An autosampler hangs from one side, and its frame must not twist between an upper plate and a sheet floor, whose facing sides are 147 mm apart; we need the piece that braces the two at one corner, 300 a year. The 6 mm plate has two 5.5 mm holes 15 mm apart, the 2 mm floor has two 4.5 mm holes 10 mm apart, and both pairs lie in one plane and are centred on one plumb axis. Round that axis there is room for 13 mm each way along the line of holes and 6 mm across it, and the piece may see up to 30 N m of bending in the plane of the holes, indoors in slightly acid air.

The brief asks for a stiff strut between two parallel faces, with its bending in one known plane. Flat bar of 10 × 25 mm fits the room and puts its wide side in that plane, so the post is sawn from 6061-T6 bar to 147 mm and needs no milling of its sides.

The holes in the neighbours suit M5 above and M4 below, so the ends are tapped to match: two M5, 12 mm deep, and two M4, 10 mm deep. The M5 threads leave 2.5 mm of metal to every side.

The weakest section is the one through the M5 holes, with a modulus of about 860 mm³. There 30 N m gives 35 MPa, far below the alloy's yield. The section is chosen for stiffness and for room round the threads, not for strength.

CAD program (FreeCAD, mm):

```python
"""Corner post. It helps to join the upper plate and the sheet floor into a frame that is stiff in torsion; its foot stands on z = 0"""

import FreeCAD as App
import Part
from FreeCAD import Vector
from math import radians, tan

UP, DOWN = Vector(0, 0, 1), Vector(0, 0, -1)

Z_CHASSIS = 155
SHEET_T = 2
CORNER_POST_W = 25
CORNER_POST_T = 10
CORNER_TOP_PITCH = 15
CORNER_FOOT_PITCH = 10
Z_BOX = 6
Z_LIFT_FOOT = Z_BOX + SHEET_T
PITCH = {3: 0.5, 4: 0.7, 5: 0.8, 6: 1, 8: 1.25, 10: 1}  # M10 is the fine thread


def bore(at, along, d, depth, thread, thread_depth):
    """A drilled hole. depth is that of its full diameter; a blind one ends in the drill's point."""
    core = Part.makeCylinder(d / 2, depth, at, along)
    threaded = Part.makeCylinder(thread / 2, thread_depth, at, along)
    point = Part.makeCone(d / 2, 0, d / 2 / tan(radians(59)), at + along * depth, along)
    return core.fuse([threaded, point])


def tapped(points, along, size, depth):
    core = round(size - PITCH[size], 1)
    return [bore(p, along, core, depth + 3 * PITCH[size], size, depth) for p in points]


def drill(piece, bores):
    """Cuts the holes into the piece that is being built."""
    for b in bores:
        piece = piece.cut(b)
    return piece.removeSplitter()


def pair(pitch, z):
    return [Vector(pitch / 2, 0, z), Vector(-pitch / 2, 0, z)]


CORNER_POST_H = Z_CHASSIS - Z_LIFT_FOOT
CORNER_POST_BORES = tapped(pair(CORNER_FOOT_PITCH, 0), UP, 4, 10) + tapped(pair(CORNER_TOP_PITCH, CORNER_POST_H), DOWN, 5, 12)

post = Part.makeBox(CORNER_POST_W, CORNER_POST_T, CORNER_POST_H, Vector(-CORNER_POST_W / 2, -CORNER_POST_T / 2, 0))
post = drill(post, CORNER_POST_BORES)

result = post
Part.show(result)
```
